- A short axle on each side of a drone's camera yoke; one design serves both sides.
- Datum: the outer face of the yoke's hub floor, on the tilt axis; z outward.
- Floor: 4.5 mm thick, 10.4 mm hole, four M2.5 screws on a 20 mm circle.
- Starboard: a ball bearing of 10 mm bore lies from z = −5.5 to −10.5. The axle must slide into it by hand.
- Port: it enters a motor's 10.1 mm bore.
- Outside, a cap rests on its end at z = 13.8, held by a central M3 screw.
- On one side a cable with a 6 × 4 mm plug comes along the axis and must leave sideways inside the hub.
- Load: half of the 0.55 kg camera head at 20 g in a hard landing, or 54 N across the bearing.
- 100 a year.

Everything here is round about one axis, so it is turned from 6061-T6. Only the screw holes and a side window are drilled afterwards.

The cable's plug sets the bore: its diagonal is √(6² + 4²) = 7.2 mm, so the bore and the window are 7.5 mm. The stub is 9.98 mm outside, which slides in the bearing, and keeps a wall of 1.24 mm. It is 11 mm long, so it passes the bearing by 0.5 mm. The landing load bends it by 54 N × 8 mm; on 66 mm³ that is 7 MPa.

A 27 × 2 mm flange takes the four screws. The 12 mm post beyond it holds the cap. The bore stops 4.5 mm short of the post's end to leave metal for the M3 thread.

CAD program (build123d, mm):

```python
"""Tilt spigot."""

import math
from build123d import *

CLEAR = {2: 2.4, 2.5: 2.9, 3: 3.4, 4: 4.2, 6: 6.4}
LEAD = -0.4  # in an outline's corner, a negative size is a chamfer and a positive one a radius
EDGE = -0.3
TILT_PCD = 20
SPIGOT_STUB, SPIGOT_FLANGE, SPIGOT_POST, SPIGOT_WAY, SPIGOT_WINDOW = 11, (27, 2), (12, 13.8), 7.5, (7.5, 5.8)  # the head's plug passes way and window
IDLER_BEARING = (10, 19, 5)  # 6800
SPIGOT_PLAY = 0.02
HANGING = (Align.CENTER, Align.CENTER, Align.MAX)
FLIP = Rot(180, 0, 0)


def outline(points, plane=Plane.XY):
    """A polygon whose corners (x, y, size) are rounded or chamfered."""
    with BuildSketch(plane) as sketch:
        Polygon(*[p[:2] for p in points], align=None)
        for x, y, *size in points:
            if size and size[0]:
                corner = sketch.vertices().sort_by_distance((x, y, 0))[0]
                fillet(corner, size[0]) if size[0] > 0 else chamfer(corner, -size[0])
    return sketch.sketch


def half_section(points):
    """Corners (diameter, z, size) of a turned piece."""
    return outline([(d / 2, *rest) for d, *rest in points], Plane.XZ)


def polar(radius, angle):
    return radius * math.cos(math.radians(angle)), radius * math.sin(math.radians(angle))


def circle_of(count, diameter, start=0):
    return [polar(diameter / 2, start + 360 * k / count) for k in range(count)]


def under(points, z=0):
    return [Pos(x, y, z) * FLIP for x, y in points]


def facing(point, way):
    return Plane(origin=point, z_dir=way).location


def bore(d, depth, places):
    """Holes that enter at each place, against its z."""
    with Locations(*places):
        Cylinder(d / 2, depth, align=HANGING, mode=Mode.SUBTRACT)


TILT_SCREWS = circle_of(4, TILT_PCD, 45)


def tilt_spigot_blank():
    (flange_d, flange_t), (post_d, post_h), stub = SPIGOT_FLANGE, SPIGOT_POST, IDLER_BEARING[0] - SPIGOT_PLAY
    with BuildPart() as blank:
        revolve(half_section([(SPIGOT_WAY, -SPIGOT_STUB, EDGE), (stub, -SPIGOT_STUB, LEAD), (stub, 0), (flange_d, 0, EDGE), (flange_d, flange_t, EDGE), (post_d, flange_t), (post_d, post_h, LEAD),
                              (3, post_h), (3, post_h - 4.5), (SPIGOT_WAY, post_h - 4.5)]), Axis.Z)
    return blank.part


with BuildPart() as spigot:
    add(tilt_spigot_blank())
    bore(CLEAR[2.5], SPIGOT_FLANGE[1], under(TILT_SCREWS))
    bore(SPIGOT_WINDOW[0], SPIGOT_POST[0] / 2, [facing((0, SPIGOT_POST[0] / 2, SPIGOT_WINDOW[1]), (0, 1, 0))])

result = spigot.part
```
